- Mounting plate for a robot's electrics, and their path to earth. 120 a year.
- Datum: middle of the cabinet's width, its underside; (across, up).
- Six M8 studs at ±200 across; 35, 265 and 490 up.
- It enters by the door frame: 432 wide, from 19.9 to 505.1 up.
- Devices, about 14 kg, each on two M4 screws above and below its centre. Seven drives at (−180 to 180 by 60, 370), ±92. Controller (−175, 150), ±82. Supply (−98, 150), ±70. Relay (−48, 150), ±57. Contactors (125, 205) and (180, 205), ±47. Breaker (170, 92), ±49. Welder contactor (30, 75), ±44.
- Circuit board at (20, 184): four M3 on 90 x 94. Earth bar at (100, 85): two M5, ±51.
- Only the front is accessible once fitted. It rides on a moving carriage.

Since nobody can reach behind it, every device screws into a thread in the plate itself. That asks for thickness: 4.76 mm gives M4 nearly seven turns and M5 six. Thin sheet would need an insert at each of the 34 threads.

The size comes from the door frame. At 424 wide and 481 high, from 22 to 503 up, the panel passes with 4 mm at each side and about 2 at top and bottom. It can be wired on the bench and go in whole.

Six 10 mm holes go over the M8 studs with 2 mm of play, since welded studs never land exactly. Corners are rounded to 5.

It is cut from S235 plate, tapped, then zinc-plated and not painted. The bare metal earths each drive through its own fixing, and the cabinet through the studs.

CAD program (FreeCAD, mm):

```python
"""Cabinet panel."""

import FreeCAD as App
import Part
from FreeCAD import Vector

PLATE_5 = 4.76
CUT_OVER = 1


def grid(a, b, centre=(0, 0)):
    return [(centre[0] + i * a / 2, centre[1] + j * b / 2) for i in (-1, 1) for j in (-1, 1)]


def row(count, pitch, u=0):
    """Places along the second coordinate, centred."""
    return [(u, (k - (count - 1) / 2) * pitch) for k in range(count)]


def moved(points, centre):
    return [(u + centre[0], v + centre[1]) for u, v in points]


def rods(d, a, b, at):
    return [Part.makeCylinder(d / 2, b - a, Vector(a, y, z), Vector(1, 0, 0)) for y, z in at]


def board_holes(size, centre=(0, 0)):
    return grid(size[0] - 10, size[1] - 10, centre)


PANEL_W = 424
PANEL_LOW = 22
PANEL_TOP = 503
PANEL_STUDS = [(y, z) for y in (-200, 200) for z in (35, 265, 490)]
# Modules: width, height, depth
DRIVE, CONTROLLER, SUPPLY, CONTACTOR, BREAKER = (54, 170, 165), (70, 150, 130), (62, 126, 114), (45, 80, 90), (54, 84, 75)
WELD_CONTACTOR, RELAY = (55, 74, 100), (23, 100, 114)
MODULES = {DRIVE: [((k - 3) * 60, 370) for k in range(7)], CONTROLLER: [(-175, 150)], SUPPLY: [(-98, 150)], CONTACTOR: [(125, 205), (180, 205)], BREAKER: [(170, 92)],
           WELD_CONTACTOR: [(30, 75)], RELAY: [(-48, 150)]}
BRAKE_BOARD, BRAKE_BOARD_AT = (100, 104), (20, 184)


def module_lugs(m, centre=(0, 0)):
    w, h, d = m
    return [(centre[0], centre[1] + s * (h / 2 + 7)) for s in (-1, 1)]


MODULE_SCREWS = [p for m, places in MODULES.items() for at in places for p in module_lugs(m, at)]
EARTH_BAR_AT = (100, 85)
EARTH_BAR_SCREWS = row(2, 102)
PANEL_FEATURES = [(MODULE_SCREWS, 4), (board_holes(BRAKE_BOARD, BRAKE_BOARD_AT), 3), (moved(EARTH_BAR_SCREWS, EARTH_BAR_AT), 5)]


def make_cabinet_panel():
    panel = Part.makeBox(PLATE_5, PANEL_W, PANEL_TOP - PANEL_LOW, Vector(0, -PANEL_W / 2, PANEL_LOW))
    corners = [e for e in panel.Edges if e.BoundBox.XLength > PLATE_5 / 2]
    panel = panel.makeFillet(5, corners)
    holes = rods(10, -CUT_OVER, PLATE_5 + CUT_OVER, PANEL_STUDS)
    for at, d in PANEL_FEATURES:
        holes += rods(d, -CUT_OVER, PLATE_5 + CUT_OVER, at)
    return panel.cut(holes)


result = make_cabinet_panel()
Part.show(result)
```
